Closes the fur under the belly of a sitting plush toy, round its battery compartment. Datum: x from the middle to the toy's left, y to the rear, z up, in mm.

1. The outer edge is sewn to the body's fur along a seam line about 84 wide and 120 long.
2. A flat ring, x ±36.5 and y -19.5 to 79, is screwed on from below and traps the panel against the body's floor.
3. These pass through: the battery housing, x ±26.6 and y 4.7 to 74.3; four 6 mm standoffs at (±30.5, 14) and (±30.5, 62); an 8 mm boss at (30.5, 39.5); two door hooks, 8 wide, reaching to x = -32.1 at y 27 and 52; a 14 mm rotating cup at (-4, -8); a switch knob at (-19, -6); whatever presses the 2 mm switch pin at (25.4, -7.5) from below.
4. The fur's cut edge stays at least 1 mm from the rotating cup.
5. It matches the pink fur of the body. 300,000 a year.

The panel is flat, so it is cut from the body's pink plush with a steel-rule die: outline and opening in one stroke. Cut to the seam line itself, it would have no fur to stitch through, so its outer edge lies 5 mm outside that line all round, about 94 by 131. This allowance is turned up the body's sides, clear of the ring.

I use one large opening instead of a hole for each item. It is 54.8 wide and runs from y = -16.5 to 75, so housing, cup, switch and pin all share it and no strip of fur is left beside the turning cup. The cut edge stays 1.5 from the cup.

Only what stands outside that rectangle gets its own bay: 0.3 of room round the standoffs, 0.4 round the boss, and slots 10 wide for the hooks, out to x = -32.5. At that width, the slot at y = 52 would leave a tongue of fur only 1.7 wide beside the standoff's bay at y = 62, too slim to cut cleanly and lay flat. So this slot runs on into the bay, still out to x = -32.5; the ring grips 4 there.

What remains under the ring is the grip. It is 9.1 wide along most of the sides, 3 at the front and 4 at the rear. The narrowest place is beside the boss, with 1.6 mm, so the panel has to be laid on carefully there before the ring is tightened.

The model, in CadQuery:

```python
"""Belly panel. X and Y are the brief's; Z is up, so the pile side is the underside, at z = 0."""

import math
import cadquery as cq

PLUSH = 1.0  # backing and pile, drawn pressed flat
BELLY_Z = 15
SEAM_ALLOWANCE = 5  # fur outside the seam line, to stitch through; drawn flat, as it is cut
# The trunk's cushion, drawn from the side: X to the rear, Y up, Z toward the puppy's left
TRUNK_OUTLINE = ((28, 0), (66, 0), (86, 6), (93, 28), (93, 52), (88, 74), (68, 86), (30, 88), (-4, 87), (-29, 79), (-43, 63), (-47, 44), (-42, 26), (-27, 8), (-2, 0))
TRUNK_HIGH, TRUNK_FULL, TRUNK_CROWN = 46, 3.3, (28, 44)
TRUNK_SWELLS = ((-46, 40, 26, 60, -11),)
STANDOFF_D = 6
OPENING_X, OPENING_Y = 27.4, (-16.5, 75)
BEZEL_SCREWS = tuple((s * 30.5, y) for s in (1, -1) for y in (14, 62))
DOOR_SCREW, DOOR_TABS = (30.5, 39.5), (27, 52)
DOOR_HINGE_X = -30.5
DOOR_BOSS_D = 8


def both_sides(half):
    """A whole outline from its right half, which starts and ends on the centre line."""
    return (*half, *((-u, v) for u, v in half[-2:0:-1]))


def turn(p, angle):
    """A flat vector turned about Z, in degrees."""
    c, s = math.cos(math.radians(angle)), math.sin(math.radians(angle))
    return cq.Vector(p.x * c - p.y * s, p.x * s + p.y * c, p.z)


def smooth(corners, count):
    """`count` points at even steps round a polygon whose corners are rounded off."""
    ring = [cq.Vector(*p) for p in corners]
    for _ in range(4):
        ring = [a * f + b * (1 - f) for a, b in zip(ring, ring[1:] + ring[:1]) for f in (0.75, 0.25)]
    ring.append(ring[0])
    run = [0.0]
    for a, b in zip(ring, ring[1:]):
        run.append(run[-1] + (b - a).Length)
    points, i = [], 0
    for k in range(count):
        s = run[-1] * k / count
        while run[i + 1] <= s:
            i += 1
        points.append(ring[i] + (ring[i + 1] - ring[i]) * ((s - run[i]) / (run[i + 1] - run[i])))
    return points


def loop(points, tangent=True):
    """A smooth closed curve through points, in four stretches."""
    n, q = len(points), len(points) // 4

    def at(k):
        return points[k % n]

    def way(k):
        return ((at(k + 1) - at(k - 1)) * 8 - at(k + 2) + at(k - 2)) * (1 / 12)

    return cq.Wire.assembleEdges(
        [
            cq.Edge.makeSpline(
                [at(k + i) for i in range(q + 1)],
                tangents=[way(k), way(k + q)] if tangent else None,
                parameters=[float(i) for i in range(q + 1)],
                scale=False,
            )
            for k in range(0, n, q)
        ]
    )


def patch(corners, grow=0.0):
    """A flat face with a flowing outline, `grow` larger all round."""
    ring = smooth(corners, 4 * len(corners))

    def out(k):
        return (ring[(k + 1) % len(ring)] - ring[k - 1]).cross(cq.Vector(0, 0, 1)).normalized()

    outline = loop([p + out(k) * grow for k, p in enumerate(ring)])
    return cq.Face.makeFromWires(outline, []).clean()


def contours():
    """The trunk's sections, from its seam to its crown."""
    rim, crown, steps = smooth(TRUNK_OUTLINE, 48), cq.Vector(*TRUNK_CROWN), 16
    n = len(rim)
    way = 360 / n * math.copysign(1, sum((a - crown).cross(b - crown).z for a, b in zip(rim, rim[1:])))
    start = sum((turn(p - crown, -way * i) for i, p in enumerate(rim)), cq.Vector()) * (1 / n)

    def spot(i, angle):
        edge = rim[i] + (crown + turn(start, way * i) - rim[i]) * (angle / (math.pi / 2)) ** 5  # round at the crown
        c, s = abs(math.cos(angle)), abs(math.sin(angle))
        out, up = (t / (c**TRUNK_FULL + s**TRUNK_FULL) ** (1 / TRUNK_FULL) for t in (c, s))
        p = crown + (edge - crown) * (out * (1 - 0.03 * up))  # it leans in from the seam: the draft
        high = TRUNK_HIGH + sum(
            h * math.exp(-((((p.x - u) / a) ** 2 + ((p.y - v) / b) ** 2) ** 1.5)) for u, v, a, b, h in TRUNK_SWELLS
        )
        return cq.Vector(p.x, p.y, up * high)

    rings = []
    for k in range(steps):
        angle = math.radians(87) * k / (steps - 1)
        ring = [spot(i, angle) for i in range(n)]
        if k == steps - 1:  # the crown is a flat ring
            normals = [
                (ring[(i + 1) % n] - ring[i - 1]).cross(spot(i, angle + 0.01) - p).normalized()
                for i, p in enumerate(ring)
            ]
            normal = sum((v * math.copysign(1, v.z) for v in normals), cq.Vector())
            flat = cq.Plane(origin=sum(ring, cq.Vector()) * (1 / n), normal=normal)
            ring = [p.projectToPlane(flat) for p in ring]
        rings.append(loop(ring, tangent=k < steps - 1))
    return rings


def belly_outline():
    """The trunk where its flat underside begins, in the body's x and y."""
    trunk = cq.Solid.makeLoft(contours())
    section = cq.Face.makePlane(400, 400, (0, BELLY_Z, 0), (0, 1, 0)).intersect(trunk)
    half = cq.Wire.assembleEdges([e for e in section.Edges() if e.Center().z > 1])
    points = sorted((half.positionAt(k / 24) for k in range(25)), key=lambda p: p.x)
    return both_sides(tuple((p.z, p.x) for p in points))


def block(u0, u1, v0, v1, radius):
    return (
        cq.Workplane("XY", origin=((u0 + u1) / 2, (v0 + v1) / 2, 0))
        .rect(u1 - u0, v1 - v0)
        .extrude(PLUSH)
        .edges("|Z")
        .fillet(radius)
    )


def belly_opening():
    opening = block(-OPENING_X, OPENING_X, *OPENING_Y, 3)

    bay_d = STANDOFF_D + 0.6
    bays = (
        cq.Workplane("XY")
        .pushPoints([(x * 0.9, y) for x, y in BEZEL_SCREWS])
        .slot2D(BEZEL_SCREWS[0][0] * 0.2 + bay_d, bay_d)
        .extrude(PLUSH)
    )

    boss_d = DOOR_BOSS_D + 0.8
    boss = (
        cq.Workplane("XY")
        .pushPoints([((20 + DOOR_SCREW[0]) / 2, DOOR_SCREW[1])])
        .slot2D(DOOR_SCREW[0] - 20 + boss_d, boss_d)
        .extrude(PLUSH)
    )

    opening = opening.union(bays).union(boss)
    for y, end in zip(DOOR_TABS, (DOOR_TABS[0] + 5, BEZEL_SCREWS[-1][1])):  # the rear slot runs on into the standoff's bay: fur between them would be too slim
        opening = opening.union(block(DOOR_HINGE_X - 2, 0, y - 5, end, 1))
    return opening


panel = (
    cq.Workplane("XY")
    .add(patch(belly_outline(), grow=SEAM_ALLOWANCE))
    .extrude(PLUSH)
    .cut(belly_opening())
)

result = panel
```
